This is the backbone of a rental camera quadcopter, 500 a year: it lies on the roots of four arms, which screws clamp between it and a 3 mm base plate below, and carries everything from camera to antennas, with bare solder joints just above it. From the craft's centre, nose toward -y, M3 screws pass at (±24, -84.5), (±15, ±43) and (±16, 104.5) for standoffs, (±25.4, ±37.2) for arm roots, (±15.25, ±15.25) for boards and (±10, 73 and 93) for a transmitter; two upright camera plates, 2.5 mm thick, plug in with 5 mm long tabs at (±12.75, -92 and -66). Each arm brings 31 N of lift at 178 mm from its root screw, cooling air must reach the boards from below, and a crashed plate has to be cheap to replace.

Everything lies in one plane, so a single flat sheet from nose to tail does the job, about 215 mm long, with no joints to work loose. I rout it from 3 mm phenolic laminate: cheap, and insulating under bare joints. It is much softer than carbon, and each arm's 31 x 178 = 5.5 N m has to be tested on it, with the base plate clamped on, before any flight.

The outline swells to about 68 mm at the arm roots, where the clamping is, and narrows between them. A 14 x 20 mm window in the middle lets air up to the boards; two more at nose and tail save weight.

Screw holes are 3.2 mm, with a 0.3 mm lead-in on the face where screws enter from below. The tab slots are 2.6 mm wide and exactly 5 mm long. A round cutter can't leave square corners, so its relief lies in the long sides and the square ends still locate the camera plates.

The model, in build123d:

```python
"""Centre plate, drawn upside down: the top face here, with the lead-ins, is the underside in the craft."""

import math
from build123d import *

M3_HOLE = 3.2
LEAD_IN = 0.3
PLATE_T = 3
CHEEK_T = 2.5
NOSE_POST, MID_POST, TAIL_POST = (24, -84.5), (15, 43), (16, 104.5)
NOSE_EDGE = [(9, -101, 3), (12.5, -105, 3), (21, -102, 6), (31, -84, 7), (22.5, -76, 5)]
WAIST_EDGE = [(35, -41, 7), (30.5, -28, 8), (25, -18, 14), (23, 0, 60), (25, 18, 14), (30.5, 28, 8), (35, 41, 7)]
TAIL_EDGE = [(21, 111, 6), (9, 111, 3), (6, 106, 3)]
CENTRE_EDGE = [*NOSE_EDGE, (22, -52, 8), *WAIST_EDGE, (20.5, 53, 8), *TAIL_EDGE]
CENTRE_WINDOWS = [(0, 14, 20), (-72, 13, 30), (85, 11, 26)]  # y, width, length
DIAGONAL, DIAGONAL_ANGLE, BEAM_ANGLE = 440, 36.7, 32  # angles from the x axis
MOTOR_X = DIAGONAL / 2 * math.cos(math.radians(DIAGONAL_ANGLE))
MOTOR_Y = DIAGONAL / 2 * math.sin(math.radians(DIAGONAL_ANGLE))
ROOT_SCREW = 178
ROTORS = [(-1, 1, -1, 43), (-1, -1, 1, 24), (1, 1, 1, 31), (1, -1, -1, 54)]
STACK_PITCH = 30.5
CAMERA_W = 19
SHIM_T = 2
CHEEK_X = CAMERA_W / 2 + SHIM_T
TAB_L = 5
LOWER_TABS = (-92, -66)
SLOT_W, SLOT_RELIEF = CHEEK_T + 0.1, 1.6  # the slots are as long as the tabs, with square ends
VTX_Y = 83
VTX_PITCH = 20


def rounded(corners):
    """A face through corners (x, y, radius)."""
    arcs = []
    for k, (x, y, r) in enumerate(corners):
        p = Vector(x, y)
        a, b = ((Vector(*corners[(k + step) % len(corners)][:2]) - p).normalized() for step in (-1, 1))
        half = math.radians(a.get_angle(b)) / 2
        arcs.append((p + a * (r / math.tan(half)), p + (a + b).normalized() * (r / math.sin(half) - r), p + b * (r / math.tan(half))) if r else (p, p, p))
    edges = [Edge.make_three_point_arc(*arc) for arc in arcs if arc[0] != arc[2]]
    edges += [Edge.make_line(one[2], other[0]) for one, other in zip(arcs, arcs[1:] + arcs[:1])]
    face = Face(Wire.combine(edges)[0])
    return face if face.normal_at().Z > 0 else -face


def flipped(corners):
    return [(-x, y, r) for x, y, r in reversed(corners)]


def pair(x, y):
    return [(-x, y), (x, y)]


def four(x, y):
    return [(side * x, end * y) for side, end, *_ in ROTORS]


def on_arm(distance, across=0.0, side=1, end=1):
    """Frame x, y of a point that lies a distance inboard of a motor, and across toward the nose or tail."""
    c, s = math.cos(math.radians(BEAM_ANGLE)), math.sin(math.radians(BEAM_ANGLE))
    return side * (MOTOR_X - distance * c - across * s), end * (MOTOR_Y - distance * s + across * c)


def turned(*profile):
    """A half section (radius, z), to revolve about z."""
    return Plane.XZ * Face(Wire.make_polygon(profile))


ROOT_HOLES = four(*on_arm(ROOT_SCREW))
STACK_HOLES = four(STACK_PITCH / 2, STACK_PITCH / 2)
POSTS = pair(*NOSE_POST) + pair(*TAIL_POST) + four(*MID_POST)
VTX_HOLES = [(x, VTX_Y + y) for x, y in four(VTX_PITCH / 2, VTX_PITCH / 2)]


def screw_hole(thick, both=False):
    """An M3 clearance hole through a plate, with a lead-in above, or on both faces."""
    r = M3_HOLE / 2
    below = [(r + LEAD_IN, 0), (r, LEAD_IN)] if both else [(r, 0)]
    return Solid.revolve(turned((0, 0), *below, (r, thick - LEAD_IN), (r + LEAD_IN, thick), (0, thick)), 360, Axis.Z)


def tab_slot():
    """Square ends bear on the tab; the cutter's room lies in the long sides."""
    with BuildSketch() as slot:
        Rectangle(SLOT_W, TAB_L)
        with GridLocations(SLOT_W, TAB_L - SLOT_RELIEF, 2, 2):
            Circle(SLOT_RELIEF / 2)
    return slot.sketch


with BuildPart() as plate:
    with BuildSketch():
        add(rounded(CENTRE_EDGE + flipped(CENTRE_EDGE)))
        for y, wide, long in CENTRE_WINDOWS:
            with Locations((0, y)):
                RectangleRounded(wide, long, 4, mode=Mode.SUBTRACT)
        with Locations(*[p for y in LOWER_TABS for p in pair(CHEEK_X + CHEEK_T / 2, y)]):
            add(tab_slot(), mode=Mode.SUBTRACT)
    extrude(amount=PLATE_T)
    with Locations(*POSTS, *ROOT_HOLES, *STACK_HOLES, *VTX_HOLES):
        add(screw_hole(PLATE_T), mode=Mode.SUBTRACT)

result = plate.part
```
